Rain and crumbs can fall into a prosthetic forearm, which is open at the elbow. This part stops them before they reach the wrist electronics.

- Datum: elbow axis, x along the forearm, y across, z forward.
- A carrier offers a flat disc, 44 mm across and centred on the forearm axis, at x = 128, to fix the part to.
- The shell slides on from the wrist afterwards. Its inside at x = 120 is a smooth oval of about 80 by 70 mm, whose outline is supplied; it narrows towards the wrist, except along the front, which stays at about z = 29.5.
- Two metal bars pass through, with inner faces at y = ±28.2 and about 18.6 mm wide at x = 124. Towards the wrist they close in, each by 0.85 mm over 4 mm. Ribs in the shell fill the space outside them, up to 0.2 mm from the bars.
- A 5 mm cable passes at y = -5, z = 11.1.
- It must seal without a fastener at its rim, and give way to shell scatter. 40 a year are needed.

A seal that meets a printed shell, two bars and a cable must yield everywhere, so I choose closed-cell foam: it takes up scatter and does not soak. It is cut by laser from 8 mm sheet, with straight edges and no mould.

The outline is taken at the wider face, x = 120, and is at least 0.3 mm larger all round than the shell's inside. Where the shell narrows towards the wrist, the foam is squeezed more at its other face, without a tapered cut. Along the front the shell runs level, and 0.3 mm would be the squeeze at both faces. A printed shell scatters by about as much, so the foam could stand open there. Its front edge is therefore drawn 1 mm further out, running out to about 0.25 mm at the notches. That makes the squeeze 1.3 mm, of which the scatter leaves 1 mm.

Two 18 mm notches grip the edges of the bars and leave their outer side to the shell's ribs. Their floors are cut straight, and the leaning bars press into them by 0.9 mm at x = 128. The ribs stop crumbs, but rain could creep through the 0.2 mm that they leave, so I have it filled with silicone grease: a layer 1 mm thick goes on the bars' outer faces, at the notches, before the shell does. As the bars lean, the ribs reach it only in the last 4 mm of the shell's way, and press it in instead of wiping it off. It is renewed whenever the shell has been off. The cable's hole is 4.4 mm for a 5 mm cable. The face at x = 128 is bonded to the disc, so the foam stays square while the shell slides over it.

CAD program (build123d, mm):

```python
"""Forearm seal. A bulkhead of closed-cell foam, which the shell's taper squeezes. It keeps what falls into the forearm's mouth from the wrist.
It is drawn flat: the solid's x and y are the brief's y and z, and its z runs towards the wrist from the brief's x = 120."""

import functools
import math
from build123d import *

SHELL_WALL = 2.5
FOREARM_ROWS = ((-24, -52.5, 52.5, -53, 46, 5, 2.8), (30, -52.5, 53, -52, 44, 4.5, 2.6), (62, -49, 54, -51, 37, 3.2, 2.5), (95, -43, 51, -48, 32, 2.6, 2.4),
                (135, -35, 42, -41, 32, 2.2, 2.2), (178, -32, 32, -32, 32, 2, 2), (215, -30, 30, -30, 30, 2, 2), (252, -28, 28, -28, 28, 2, 2))
SWELL_ANGLE = 129
SWELL_SPREAD = (34, 27)
DRIVE_END = 44
BAR_THICK = 2
SIDE_GAP = 0.5
SIDE_THICK = 2.5
SIDE_BENDS = (38, 158)
SIDE_END = 243
SECTOR_R = 31.5
SIDE_Y = DRIVE_END + BAR_THICK + SIDE_GAP
COLLAR_FLAT = 21
TRAY_X = (164, 204)
TRAY_HEIGHT = 10
ELBOW_CABLE_D = 5
SEAL_X = (120, 128)
SEAL_GRIP = 0.3
SEAL_FRONT = 1  # how much further out the front edge lies, where the shell runs level
SEAL_NOTCH = 18
KNUCKLE_R = 7.5
WRIST_BOARD = {"size": (40, 40), "thick": 1.6, "holes": [(x, y) for x in (-16.5, 16.5) for y in (-16.5, 16.5)], "plugs": {"elbow": (-14, -5), "motor": (-16, 8.5), "hand": (15.5, 0)}}
PLUG_HEIGHT = 2.5
WRIST_BOARD_SEAT = Pos(sum(TRAY_X) / 2, 0, TRAY_HEIGHT / 2 + 2)
CUT = Mode.SUBTRACT


def polar(radius, angle):
    return radius * math.cos(math.radians(angle)), radius * math.sin(math.radians(angle))


def section(x, y0, y1, z0, z1, above, below, swell):
    """The outline of one row: a full ellipse that swells towards the thumb."""
    points = []
    for k in range(32):
        angle = k * 360 / 32 - 90
        c, s = polar(1, angle)
        power = above if s > 0 else below
        r = (abs(c) ** power + abs(s) ** power) ** (-1 / power)
        dy, dz = polar(swell * math.exp(-((angle - SWELL_ANGLE) / SWELL_SPREAD[angle > SWELL_ANGLE]) ** 2), SWELL_ANGLE)
        points.append(Vector(x, (y0 + y1 + c * r * (y1 - y0)) / 2 + dy, (z0 + z1 + s * r * (z1 - z0)) / 2 + dz))
    return Wire([Edge.make_spline(points, periodic=True, parameters=list(range(33)))])


def closing(row, depth, flat):
    """Rows that close an end over depth, as a dome or flat with a round edge."""
    x, y0, y1, z0, z1, *rest = row
    rows = []
    for f in (0.12, 0.3, 0.5, 0.7, 0.87, 0.97, 1):
        dy, dz = ((1 - f) * (abs(depth) if flat else (b - a) / 2) for a, b in ((y0, y1), (z0, z1)))
        rows.append((x + depth * (1 - math.sqrt(1 - f * f)), y0 + dy, y1 - dy, z0 + dz, z1 - dz, *rest))
    return rows


def even(rows):
    """Rows at even steps, on curves that pass through the given ones without overshooting."""
    steps = [math.hypot(b[0] - a[0], max(abs(v - u) for u, v in zip(a[1:], b[1:]))) for a, b in zip(rows, rows[1:])]
    rates = [[(v - u) / h for u, v in zip(a, b)] for a, b, h in zip(rows, rows[1:], steps)]
    slopes = [rates[0], *([2 * p * q / (p + q) if p * q > 0 else 0 for p, q in zip(a, b)] for a, b in zip(rates, rates[1:])), rates[-1]]
    out, count = [], min(2 * len(rows), 28)
    for i in range(count):
        s, k = i * sum(steps) / (count - 1), 0
        while k < len(steps) - 1 and s > steps[k]:
            s, k = s - steps[k], k + 1
        t, h = s / steps[k], steps[k]
        out.append([(1 + 2 * t) * (1 - t) ** 2 * a + t * (1 - t) ** 2 * h * p + t * t * (3 - 2 * t) * b + t * t * (t - 1) * h * q
                    for a, b, p, q in zip(rows[k], rows[k + 1], slopes[k], slopes[k + 1])])
    return out


@functools.cache
def body(rows, wall=0, end=0, flat=False, heel=0, bend=0):
    """A smooth solid along x through rows, closed over the last `end` and the first `heel`; with wall, the room inside it. With bend, it turns round a knuckle at x = 0."""
    rows = [(*r, 0)[:8] for r in rows]

    def inset(k, i):
        a, b = rows[max(k - 1, 0)], rows[min(k + 1, len(rows) - 1)]
        return wall * math.hypot(1, (b[i] - a[i]) / (b[0] - a[0]))

    first, *middle, last = [(r[0], r[1] + inset(k, 1), r[2] - inset(k, 2), r[3] + inset(k, 3), r[4] - inset(k, 4), r[5], r[6], r[7] + wall - inset(k, 7)) for k, r in enumerate(rows)]
    tail = closing((last[0] - wall, *last[1:]), wall - end, flat)[::-1] if end else [(last[0] + wall / 10, *last[1:])]
    head = closing((first[0] + wall, *first[1:]), heel - wall, True) if heel else [(first[0] - wall / 10, *first[1:])]
    return Solid.make_loft([Rot(Z=bend * min(max(0.5 - r[0] / (2 * KNUCKLE_R), 0), 1)) * section(*r) for r in even([*head, *middle, *tail])])


def block(x, y, z):
    """A box between two limits on each axis."""
    return Solid.make_box(*(max(v) - min(v) for v in (x, y, z)), Plane((min(x), min(y), min(z))))


SIDE_PATH = [(-SECTOR_R - 1, SIDE_Y + SIDE_THICK / 2), (SIDE_BENDS[0], SIDE_Y + SIDE_THICK / 2), (SIDE_BENDS[1], COLLAR_FLAT + SIDE_THICK / 2), (SIDE_END + 10, COLLAR_FLAT + SIDE_THICK / 2)]


def side_bar_y(x):
    """Where the middle of a bar lies between its bends."""
    (x0, y0), (x1, y1) = SIDE_PATH[1:3]
    return y0 + (y1 - y0) * (x - x0) / (x1 - x0)


CLIP = WRIST_BOARD_SEAT * Pos(-sum(TRAY_X) / 2, WRIST_BOARD["plugs"]["elbow"][1], WRIST_BOARD["thick"] + PLUG_HEIGHT)


def seal_outline():
    """As (y, z): the inside of the shell at the seal's wider face, drawn further out at the front, and notched for the bars."""
    inside = body(FOREARM_ROWS, SHELL_WALL - SEAL_GRIP) & block(SEAL_X, (-70, 70), (-70, 70))
    # The front half comes from a shell that is raised at the front; the notches take away the steps where it begins
    raised = tuple((*r[:4], r[4] + SEAL_FRONT, *r[5:]) for r in FOREARM_ROWS)
    front = body(raised, SHELL_WALL - SEAL_GRIP) & block(SEAL_X, (-70, 70), (0, 70))
    notch = side_bar_y(sum(SEAL_X) / 2) - SIDE_THICK / 2
    with BuildSketch() as sketch:
        for shape in (inside, front):
            add(Plane.YZ.offset(SEAL_X[0]).to_local_coords(shape.faces().sort_by(Axis.X)[0]))
        # Outside the bars, silicone grease fills what the shell's ribs leave
        with Locations([(side * (notch + 10), 0) for side in (1, -1)]):
            Rectangle(20, SEAL_NOTCH, mode=CUT)
        with Locations((CLIP.position.Y, CLIP.position.Z)):
            Circle(ELBOW_CABLE_D / 2 - SEAL_GRIP, mode=CUT)
    return sketch.sketch


with BuildPart() as part:
    extrude(seal_outline(), SEAL_X[1] - SEAL_X[0], dir=(0, 0, 1))

result = part.part
```
